- 20,000 a year, for the handle shaft of an indoor coin mechanism.
- **Job:** let the buyer turn the handle back during the first 60 degrees of a clockwise turn, but from 120 degrees to the end allow 30 degrees back at most.
- **Datum:** shaft axis; z = 0 at the mechanism's front plate, negative to the rear; angles anticlockwise from the right, seen by the buyer, handle at home.
- **Shaft:** tapers 0.6 degrees a side. At z -15 it is 9.2 mm across, with flats 3.1 mm above and 3.7 mm below the axis.
- **Neighbours on the shaft:** a spacer ends at z -15 and a gear's boss begins at z -23.4. All are clamped end to end.
- **Pawl:** 2 mm thick, z -21.2 to -23.2. Its end works at 149 degrees and reaches in to 13.5 mm radius. Its body leaves room for a 17 mm radius.
- **Load:** 5 N m on the handle, backward.

The teeth are 18 degrees apart, so the handle can slip back by that much and the play on the flats, inside the 30 allowed. There are fifteen. The rest of the rim is smooth for 90 degrees, then the first tooth's ramp lifts the pawl, which drops behind it at about 108 degrees. Until then the handle is free to go back.

The teeth rise from 13.5 to 16 mm radius. At 5 N m a tooth takes 5000 / 16 = 313 N, or about 78 MPa over the pawl's 2 mm width and 2 mm of the height, which allows for a rounded edge on the pawl. Each face is undercut 6 degrees, which draws the pawl in under load.

Die-cast zinc gives teeth and keyed hole in one shot, with no cutting. The hole follows the shaft's taper with 0.12 mm of play a side, and its unequal flats fix the timing. The toothed disc is 2.4 mm thick. A 13 mm sleeve on its front fills the 6 mm to the spacer.

CAD program (CadQuery, mm):

```python
"""Ratchet wheel."""

from math import cos, radians, sin, sqrt
import cadquery as cq

DRAFT, SLIGHT = 2, 0.6  # degrees: usual, and on long faces
SHAFT_D = 10.1
SHAFT_FLATS = (3.6, 4.2)
SHAFT_ROOT = 28.5
SHAFT_END = -29.5
KEY_PLAY = 0.12
RATCHET_ROOT, RATCHET_TIP, RATCHET_PITCH, RATCHET_TEETH, RATCHET_LAST = 13.5, 16, 18, 15, 148.5
UNDERCUT = 6  # degrees: a tooth lies flat on the pawl's end and draws it in
SPACER_BACK = -15
RATCHET_FRONT = -21
RATCHET_BACK = -23.4
SLEEVE_D = 13


def shaft(play=0.0):
    """The shaft, whose flats are unequal so that what sits on it fits one way only; with play, their keyed hole."""
    r = SHAFT_D / 2 + play
    upper, lower = (flat + play for flat in SHAFT_FLATS)
    x_upper, x_lower = sqrt(r**2 - upper**2), sqrt(r**2 - lower**2)
    return (
        cq.Workplane("XY")
        .moveTo(x_lower, -lower)
        .threePointArc((r, 0), (x_upper, upper))
        .lineTo(-x_upper, upper)
        .threePointArc((-r, 0), (-x_lower, -lower))
        .close()
        .extrude(SHAFT_ROOT - SHAFT_END + 2 * play, taper=SLIGHT)
        .mirror("XY")
        .translate((0, 0, SHAFT_ROOT))
    )


ratchet = (
    cq.Workplane("XY", origin=(0, 0, RATCHET_BACK))
    .circle(RATCHET_ROOT)
    .extrude(RATCHET_FRONT - RATCHET_BACK)
)

pitch, undercut = radians(RATCHET_PITCH), radians(UNDERCUT)
foot = ((RATCHET_ROOT - 0.2) * cos(pitch), -(RATCHET_ROOT - 0.2) * sin(pitch))
heel = (RATCHET_TIP - 4.5 * cos(undercut), -4.5 * sin(undercut))
tooth = (
    cq.Workplane("XY", origin=(0, 0, RATCHET_BACK))
    .polyline([heel, (RATCHET_TIP, 0), (RATCHET_TIP, -0.5), foot])
    .close()
    .extrude(RATCHET_FRONT - RATCHET_BACK)
)
for i in range(RATCHET_TEETH):
    ratchet = ratchet.union(tooth.rotate((0, 0, 0), (0, 0, 1), RATCHET_LAST - i * RATCHET_PITCH))

# A drafted boss that stands on the wheel, with a radius at its root
sleeve = (
    cq.Workplane("XY", origin=(0, 0, RATCHET_FRONT))
    .circle(SLEEVE_D / 2)
    .extrude(SPACER_BACK - RATCHET_FRONT, taper=DRAFT)
)
root = cq.selectors.BoxSelector(
    (-SLEEVE_D / 2 - 0.5, -SLEEVE_D / 2 - 0.5, RATCHET_FRONT - 0.1),
    (SLEEVE_D / 2 + 0.5, SLEEVE_D / 2 + 0.5, RATCHET_FRONT + 0.1),
    boundingbox=True,
)
ratchet = ratchet.union(sleeve).edges(root).fillet(0.6)

result = ratchet.cut(shaft(KEY_PLAY))
```
